This is the rear shell of a lift-out battery for a stair climber, carried by hand and used in rain. 400 a year.

Datum: the middle of the joint with the lid, in mm.
- Lid: 260 x 188, corners of radius 16, 30 deep, wall 3. Its rim has a groove 1.4 wide and 2.4 deep, with a sealing cord 1.8 high. It carries the front half of the handle.
- Lid screws, 3.5 mm tapping: (±116, 82), (0, 82), (±116, -79), (±45, -79), (0, -82).
- Two cell blocks, 57 wide, up to 131 long and 68 high, centred 90 to each side. A flat circuit board lies between them.
- Contacts, 12 diameter, in the joint of the lower edge at ±22.
- Dock grooves guide each side, with 5.5 of room beside the lid and 4.4 behind the joint. Once the battery is lifted by 36, guides that sit 40 above and 32 below its middle can leave backward.
- On top: a 20 mm switch, a 12 mm charging socket and an 8 mm hole for a gauge.

The pack weighs 3 kg and needs a handle.

The shell needs insulation, a sealed rim and its half of the handle in one piece, so I mould it in ABS V0 with 3 mm walls, 2.5 in the handle, and 1.5 degrees of draft. The mould parts at the rim.

With the lid's 30 mm, the cells and both walls need at least 44 mm more of depth, but only where they stand. So the back has two lobes 50 mm deep, and between them a waist 12 mm deep over the circuit board.

A tongue 1 mm wide and 1.2 mm high runs round the rim, except at the contacts. It leaves the cord 1.2 of its 1.8 mm, a squeeze of one third. The handle is a hollow loop that rises 50 mm above the top. This shell has its rear half, 10 mm deep, and the lid's half closes it. The pack's top wall runs on beneath it, so the loop's hollow stays outside the seal.

Ribs 5 mm out and 22 mm high, two on each side, run in the dock's grooves. The tall screw bosses are cored from both ends, which keeps thick plastic from sinking.

The three holes on top lie across the mould's opening, and are drilled.

The model, in CadQuery:

```python
"""Battery case."""

import math
import cadquery as cq

SIDES = (-1, 1)  # left, right
PACK_W = 260
PACK_H = 188
PACK_R = 16
PACK_Z = 460
PACK_WALL = 3
DRAFT = 1.5
WAIST_DEPTH, LOBE_DEPTH, LOBE_IN, PACK_EDGE = 12, 50, 55, 6
LOOP_DEPTH, LOOP_H, LOOP_HOLE, LOOP_HOLE_UP, LOOP_WALL = 10, 50, (40, 13.5), 23, 2.5
SEAM_TONGUE = (1, 1.2)
PACK_SCREWS = [(-116, 82), (0, 82), (116, 82), (-116, -79), (-45, -79), (0, -82), (45, -79), (116, -79)]
PACK_RIB_LEN, PACK_RIB_OUT, PACK_RIB_T, PACK_LIFT = 22, 5, 4, 36  # lifted so far, the ribs pass out at the back
CONTACT_X = 22
CONTACT_D = 12
SWITCH_X = 90
SWITCH_UP = 24
SWITCH_D = 20
CHARGER_D = 12
CHARGER_UP = 14
GAUGE_UP = 33
GAUGE_D = 8
GUIDE_Z = 558
PACK_RIBS_Y = GUIDE_Z - PACK_Z - PACK_H / 2
PILOT = {2.9: 2.3, 3.5: 2.7, 4.8: 3.8}  # for tapping screws


def tub(x0, x1, depth, inset):
    """A drafted block of the case's outline, with rounded edges, so far inside the case's skin."""
    outline = cq.Sketch().rect(x1 - x0 - 2 * inset, PACK_H - 2 * inset)
    for side, x in (("<X", x0), (">X", x1)):
        radius = PACK_R if abs(x) > PACK_W / 3 else PACK_EDGE + 3
        outline = outline.vertices(side).fillet(radius - inset).reset()
    return (
        cq.Workplane("XY", origin=((x0 + x1) / 2, 0, 0))
        .placeSketch(outline)
        .extrude(depth - inset, taper=DRAFT)
        .faces(">Z")
        .edges()
        .fillet(PACK_EDGE - inset)
    )


def carrying_loop(inset):
    top = PACK_H / 2
    half = [(64, top - 8), (51, top + 9), (46, top + 38), (20, top + LOOP_H)]
    outline = cq.Wire.makePolygon([cq.Vector(x, y, 0) for x, y in half + [(-x, y) for x, y in half[::-1]]], close=True)
    for (x, y), radius in zip(half[1:], (20, 22, 50)):
        pair = [v for v in outline.Vertices() if abs(abs(v.X) - x) < 1e-4 and abs(v.Y - y) < 1e-4]
        outline = outline.fillet2D(radius, pair)
    if inset:
        outline = outline.offset2D(-inset, "intersection")[0]
    loop = cq.Workplane("XY").add(outline).toPending().extrude(LOOP_DEPTH - inset, taper=DRAFT)

    rx, ry = [r + inset for r in LOOP_HOLE]
    hole = (
        cq.Workplane("XY", origin=(0, top + LOOP_HOLE_UP, 0))
        .ellipse(rx, ry)
        .workplane(offset=LOOP_DEPTH)
        .ellipse(rx + LOOP_DEPTH / 10, ry + LOOP_DEPTH / 10)
        .loft()
    )
    loop = loop.cut(hole)
    if inset:  # the pack's top wall runs on under the loop, whose hollow lies outside the seal
        lean = LOOP_DEPTH * math.tan(math.radians(DRAFT))
        under = (
            cq.Workplane("YZ")
            .polyline([(top - 20, -LOOP_DEPTH), (top - lean, -LOOP_DEPTH), (top + lean, LOOP_DEPTH), (top - 20, LOOP_DEPTH)])
            .close()
            .extrude(80, both=True)
        )
        loop = loop.cut(under)
    return loop


def shell_body(inset):
    """The outside of a battery shell, or with the wall as inset its room."""
    waist = (
        cq.Workplane("XY")
        .rect(2 * LOBE_IN + 30, PACK_H - 2 * inset)
        .extrude(WAIST_DEPTH - inset, taper=DRAFT)
    )
    return (
        tub(-PACK_W / 2, -LOBE_IN, LOBE_DEPTH, inset)
        .union(tub(LOBE_IN, PACK_W / 2, LOBE_DEPTH, inset))
        .union(waist)
        .union(carrying_loop(min(inset, LOOP_WALL)))
    )


def shell_fittings():
    """The two ribs on each side that run in the dock's guide, and the two half holes for the contacts."""
    ribs = (
        cq.Workplane("XY", origin=(0, PACK_RIBS_Y, 0))
        .rarray(PACK_W + PACK_RIB_OUT - 2, 2 * PACK_LIFT, 2, 2)
        .rect(PACK_RIB_OUT + 2, PACK_RIB_LEN)
        .extrude(PACK_RIB_T, taper=DRAFT)
    )
    holes = (
        cq.Workplane("XZ", origin=(0, -PACK_H / 2, 0))
        .pushPoints([(side * CONTACT_X, 0) for side in SIDES])
        .circle(CONTACT_D / 2)
        .extrude(2 * PACK_WALL, both=True)
    )
    return ribs, holes


def seam(width, height, gaps=()):
    """A band along the middle of the shells' rim, from the parting up or down; gaps: (middle, length) of what is left out underneath."""
    outer, inner = [
        cq.Workplane("XY")
        .rect(PACK_W - 2 * inset, PACK_H - 2 * inset)
        .extrude(height)
        .edges("|Z")
        .fillet(PACK_R - inset)
        for inset in ((PACK_WALL - width) / 2, (PACK_WALL + width) / 2)
    ]
    band = outer.cut(inner)
    for x, length in gaps:
        band = band.cut(cq.Workplane("XY", origin=(x, -PACK_H / 2, 0)).rect(length, 4 * PACK_WALL).extrude(height))
    return band


SWITCH_WAY = (0, math.cos(math.radians(DRAFT)), math.sin(math.radians(DRAFT)))
SWITCH_PLACE, CHARGER_PLACE, GAUGE_PLACE = [
    cq.Plane(
        origin=(side * SWITCH_X, PACK_H / 2 - up * math.tan(math.radians(DRAFT)), up),
        xDir=(1, 0, 0),
        normal=SWITCH_WAY,
    )
    for side, up in ((1, SWITCH_UP), (-1, CHARGER_UP), (-1, GAUGE_UP))
]
CASE_HOLES = [(SWITCH_PLACE, SWITCH_D), (CHARGER_PLACE, CHARGER_D), (GAUGE_PLACE, GAUGE_D)]


def battery_case_moulding():
    ribs, holes = shell_fittings()
    case = (
        shell_body(0)
        .cut(shell_body(PACK_WALL))
        .union(ribs)
        .cut(holes)
        .union(seam(SEAM_TONGUE[0], -SEAM_TONGUE[1], [(side * CONTACT_X, CONTACT_D + 0.4) for side in SIDES]))
    )
    for x, y in PACK_SCREWS:  # screw bosses; the short ones are cored down to the wall, the tall ones 11 deep
        floor = (LOBE_DEPTH if abs(x) > LOBE_IN else WAIST_DEPTH) - PACK_WALL
        foot = cq.Vector(x, y, 0)
        case = case.union(cq.Workplane(obj=cq.Solid.makeCone(3.4, 3.4 + floor / 80, floor + 1, foot)))
        case = case.cut(
            cq.Workplane(obj=cq.Solid.makeCone(PILOT[3.5] / 2 + 0.06, PILOT[3.5] / 2 - 0.06, min(floor, 11), foot))
        )
        if floor > 11:  # the tall ones from the outside too
            case = case.cut(cq.Workplane(obj=cq.Solid.makeCone(1.7, 2.3, LOBE_DEPTH - 13, cq.Vector(x, y, 13))))
    return case


case = battery_case_moulding()
for place, d in CASE_HOLES:
    case = case.cut(cq.Workplane(place).circle(d / 2).extrude(-2 * PACK_WALL))

result = case
```
